This part carries a pod of two rotors at the end of a drone's folding front left arm, and the leads inside it.

- Datum: pod centre; x outboard along the arm, z up the rotor axis, y aft. Angles run from +y toward +z.
- Hinge root: a 50.2 mm socket from x = -700 to -630, bonded, with four 4.8 mm blind rivets at x = -682 and -650, at 41° and 291°.
- Two motor mounts clamp 50 mm round x = -51 to 51; each has a 6 mm peg at x = 41, one from above and one from below.
- Two controllers' plugs, 12 x 22 mm with 4 mm corners, enter at x = -180 from +y and -y.
- An M5 sensor reaches 1 mm into the tube at x = -617, 166°, and its lead runs on inside.
- An antenna lead turns down into a 13 mm bore at x = 0.
- Load: 500 N upward at x = 0. The mounts' clamping may stress the wall to an estimated 275 MPa.
- Spray and rain; 20,000 a year.

Sockets and clamps fix the outside at 50 mm, so wall and alloy are what I choose. At the socket's mouth the moment is 500 N × 0.63 m = 315 N m. A 1.5 mm wall gives 2,690 mm³ of section modulus, hence 117 MPa. The clamping decides the alloy: 275 MPa is about where 6061-T6 yields, while 7075-T6 has roughly 500. The tube is sawn to 752 mm, drilled and painted, except on the 70 mm that go into the socket. These are masked, and roughened and degreased before bonding, because glue on paint holds no better than the paint does, and a coat would take up much of the 0.1 mm gap.

All holes are drilled in one jig, because rivets and pegs together set the angle of the rotors. The rivet holes are 5.0 mm, to allow for a root that is drilled separately. The peg holes are 6.1 mm. The plug ports are 25 mm round, over a plug that needs 22.6, and lie on the tube's sides, where vertical bending stresses it least. Under the pod a 22 mm hole, 4 mm inboard of centre, uncovers the whole 13 mm bore. A 5.5 mm hole takes the sensor's end and its lead.

The model, in CadQuery:

```python
"""Front left arm tube."""

import cadquery as cq

ROLL, CANT, REACH = 7, -7, 748
TUBE_D, TUBE_WALL, TUBE_START, TUBE_PAST = 50, 1.5, 48, 52
ROOT_RIVETS = [(x, a) for x in (66, 98) for a in (-125, 125)]
TUBE_RIVET_HOLE = 5  # the widest drill for an ISO 15983 rivet of 4.8, since tube and root are drilled apart
SENSOR_X = 131
SENSOR_HOLE = 5.5
MOUNT_KEY = (41, 6)  # a peg in the tube that clocks the pod: place, diameter
ESC_X = -137
ESC_INLET = -43
TUBE_PORTS = 25, 22  # holes for the controllers' plugs, and for the lead that turns down into the 13 mm bore

# The hinge lies turned over on this arm; this is the angle about the tube from the pod's up to the hinge's side.
HINGE_SIDE = 180 - (ROLL - CANT) - 90


def drill(x, angle, d):
    """A cutter from the tube's axis out through one wall, turned about the axis from straight up."""
    return (
        cq.Workplane("XY")
        .circle(d / 2)
        .extrude(TUBE_D)
        .rotate((0, 0, 0), (1, 0, 0), angle)
        .translate((x, 0, 0))
    )


# The rivets' and the peg's holes are drilled in one jig, and so set the pod's cant.
tube_holes = [
    *[(x - REACH, HINGE_SIDE + a, TUBE_RIVET_HOLE) for x, a in ROOT_RIVETS],
    (SENSOR_X - REACH, HINGE_SIDE, SENSOR_HOLE),
    *[(MOUNT_KEY[0], a, MOUNT_KEY[1] + 0.1) for a in (0, 180)],
    *[(ESC_X + ESC_INLET, a, TUBE_PORTS[0]) for a in (-90, 90)],
    (-4, 180, TUBE_PORTS[1]),
]

tube = (
    cq.Workplane("YZ", origin=(TUBE_START - REACH, 0, 0))
    .circle(TUBE_D / 2)
    .circle(TUBE_D / 2 - TUBE_WALL)
    .extrude(TUBE_PAST - TUBE_START + REACH)
)
for x, angle, d in tube_holes:
    tube = tube.cut(drill(x, angle, d))

result = tube
```
